- Swings down behind a tote and drags it along.
- It turns on a shaft end of 9.47 mm diameter and 7.6 length, with a shoulder behind, an M4 thread in its end and a flat 0.8 deep and 5 long. It must come off by hand, for access to the motor behind.
- The pivot lies 17 mm behind the arm's face. Lowered, the finger must reach at least 100 mm past that face.
- Two stop pins end its 90° swing; their near sides lie 7.5 mm from the pivot's centre line.
- It passes through a slot 14 mm wide, and between totes 25 mm apart.
- Pull: up to 240 N square to the swing, spread from 32 mm off the pivot to the tip.
- 2,400 a year.

A flat blade does it, laser-cut from 8 mm S355 plate. It is 130 mm long from the pivot, so it reaches 113 past the arm's face, and 15 wide, so its edges meet the stop pins square. Eight thick leaves 3 mm at each side of the slot.

The pull bends it the thin way. The weak place is the bored hub, 20 mm across: 240 × 81 / 94 = about 207 MPa, against a yield of 355.

The hole is reamed to 9.5, a slip fit on the shaft. Under the end washer the hub is spot-faced to 7.6 mm, the seat's own length, so that plate tolerance does not eat the shaft's end play. An M4 thread from the hub's edge takes a set screw onto the flat, which turns the finger. Blackening finishes it.

The part in CadQuery (millimetres):

```python
"""Finger."""

import cadquery as cq

FINGER_L = 130
FINGER_W = 15
FINGER_S = 8
FINGER_HUB = 20
FINGER_SEAT_D = 9.5
FINGER_SPOT_D, FINGER_SEAT_L = 13, 7.6  # under its washer the finger is spot-faced to the seat's length, which keeps the end play


def tapped(at, m, depth):
    return cq.Workplane("XZ", origin=at).circle(m / 2).extrude(-depth)


def finger_blank():
    return (
        cq.Workplane("XY")
        .box(FINGER_L, FINGER_W, FINGER_S, centered=(False, True, False))
        .edges("|Z and >X")
        .fillet(4)
        .union(cq.Workplane("XY").circle(FINGER_HUB / 2).extrude(FINGER_S))
    )


finger = (
    finger_blank()
    .faces(">Z")
    .workplane(origin=(0, 0, FINGER_S))
    .cboreHole(FINGER_SEAT_D, FINGER_SPOT_D, FINGER_S - FINGER_SEAT_L)
    .cut(tapped((0, -FINGER_HUB / 2, FINGER_S / 2), 4, FINGER_HUB / 2 - 2))
)

result = finger
```
